This part closes the top of a robot's inner frame and carries the turning head. From the neck's axis, with y to the rear, four posts with M8 threads end under it at x ±181.9 mm, y −102 and +62 mm. The neck's bearing housing hangs below on four M5 threads on an 84 mm circle, at 45°. Its top bearing, 55 mm outside, lies flush with the housing's face and needs keeping in, while a 38 mm inner ring turns. A 36 mm motor hangs through at y 85.2 mm and slides 3 mm each way for its belt; its plate is screwed down with M4 screws at x ±32 mm. Two M6 rubber stops stand at x ±121.4, y 46.6 mm, and a position sensor at x ±9.5, y −54 mm takes M3 screws. A hand may push the head with 100 N, 339 mm up. The covers leave x ±280 and y −225 to 265 mm, but two switches in the back one reach in to y 233 mm, and their leads to y 188 mm. One is built a year.

Everything here is screwed on level, from above or below, so a flat plate is enough: aluminium 6061, 6 mm thick, laser-cut, with its threads drilled and tapped afterwards. For one piece a year that costs no tool.

The outline is 400 by 330 mm with 30 mm corners. It leaves 18 mm from the post holes' centres to the side edges.

The neck bore is 50 mm. It overlaps the bearing's outer ring by 2.5 mm all round, so the plate keeps the bearing in, and it clears the inner ring by 6 mm. The motor's hole is 44 mm: 36 for the case, 6 for belt travel and 1 to spare on each side.

A push on the head makes 100 × 339 = 34 N m, and half goes to each side. Across both big holes 236 mm of width remains, so the bending stress is 17,000 / (236 × 6² / 6) = 12 MPa. A separate 20 mm hole takes the sensor's lead.

CAD program (FreeCAD, mm):

```python
"""Shoulder deck."""

import math
import FreeCAD as App
import Part
from FreeCAD import Vector


def sin(angle):
    return math.sin(math.radians(angle))


def cos(angle):
    return math.cos(math.radians(angle))


def tan(angle):
    return math.tan(math.radians(angle))


def polar(radius, angle):
    return radius * cos(angle), radius * sin(angle)


def circle_of(d, count, start=0):
    return [polar(d / 2, start + k * 360 / count) for k in range(count)]


def both_sides(spots):
    return [(side * x, y) for side in SIDES for x, y in spots]


def around(centres, spots):
    return [(cx + x, cy + y) for cx, cy in centres for x, y in spots]


def belt_centres(belt):
    """Distance between two pulleys that an endless belt of so many teeth fits."""
    spare = belt["pitch"] * (belt["teeth"] - (belt["small"] + belt["large"]) / 2)
    step = belt["pitch"] * (belt["large"] - belt["small"]) / math.pi
    return (spare + math.sqrt(spare**2 - 2 * step**2)) / 4


SIDES = (1, -1)  # left, right
CLEAR = {3: 3.4, 4: 4.5, 5: 5.5, 6: 6.6, 8: 9, 10: 11}  # ISO 273 medium
WAIST_Z = 654
WAIST_HALF = 308
TAPER = 3
SHOULDER_Y, SHOULDER_Z = -20, 864
SHOULDER_X = WAIST_HALF - (SHOULDER_Z - WAIST_Z) * tan(TAPER)
HEAD_SWING = 60
POST = 30
DECK_T = 6
SHOULDER_DECK_TOP, SHOULDER_DECK, SHOULDER_DECK_Y = 946, (400, 330), -25
DECK_HOLE, DECK_HOLE_D = (-120, -125), 20
NECK_BEARING = (30, 55, 13)
NECK_TOP = SHOULDER_DECK_TOP - DECK_T
NECK_SCREWS = circle_of(84, 4, 45)
NECK_BELT = dict(pitch=3, small=20, large=80, teeth=110)  # HTD 3M
NECK_MOTOR_Y = belt_centres(NECK_BELT)
NECK_MOTOR_FEET = both_sides([(32, 0)])
NECK_STOP_R, NECK_STOP_TURN = 130, HEAD_SWING + 9
SENSOR_R = 40
SENSOR_HOLES = [(14, 9.5), (14, -9.5)]
HOUSING_IN = -81
LID_T = 15
LID_IN = HOUSING_IN - LID_T
UPPER_POST_Y = 82


def body_side(side):
    """The shoulder axis where it leaves the chest, tilted with the body's taper."""
    return App.Placement(
        Vector(side * SHOULDER_X, SHOULDER_Y, SHOULDER_Z),
        App.Rotation(Vector(0, 1, 0), -side * TAPER),
    )


def holes(spots, d, z0, z1):
    return [Part.makeCylinder(d / 2, abs(z1 - z0), Vector(x, y, min(z0, z1))) for x, y in spots]


def upper_post(side, y):
    turn = App.Placement(Vector(0, 0, 0), App.Rotation(Vector(0, 0, 1), 90 - 90 * side))
    return body_side(side) * turn * App.Placement(Vector(LID_IN - POST / 2, y, 0), App.Rotation())


POST_END = (NECK_TOP - upper_post(1, 0).Base.z) / cos(TAPER)
POST_HEADS = [
    tuple(upper_post(side, i * UPPER_POST_Y).multVec(Vector(0, 0, POST_END)))[:2]
    for side in SIDES
    for i in SIDES
]
NECK_SENSOR = App.Rotation(Vector(0, 0, 1), -90)
NECK_BUFFERS = [polar(NECK_STOP_R, 90 + side * NECK_STOP_TURN) for side in SIDES]

length, width = SHOULDER_DECK
deck = Part.makeBox(length, width, DECK_T, Vector(-length / 2, SHOULDER_DECK_Y - width / 2, -DECK_T))
deck = deck.makeFillet(30, [e for e in deck.Edges if e.BoundBox.ZLength > DECK_T / 2])

cutters = holes([(0, 0)], NECK_BEARING[1] - 5, 0, -DECK_T)
cutters += holes([(0, NECK_MOTOR_Y)], 44, 0, -DECK_T)
cutters += holes([DECK_HOLE], DECK_HOLE_D, 0, -DECK_T)
cutters += holes(POST_HEADS, CLEAR[8], 0, -DECK_T)
cutters += holes(NECK_SCREWS, CLEAR[5], 0, -DECK_T)
cutters += holes(NECK_BUFFERS, 6, 0, -DECK_T)
cutters += holes(around([(0, NECK_MOTOR_Y)], NECK_MOTOR_FEET), 4, 0, -DECK_T)
sensor_spots = [tuple(NECK_SENSOR.multVec(Vector(SENSOR_R + x, y, 0)))[:2] for x, y in SENSOR_HOLES]
cutters += holes(sensor_spots, 3, 0, -DECK_T)

result = deck.cut(cutters)
Part.show(result)
```
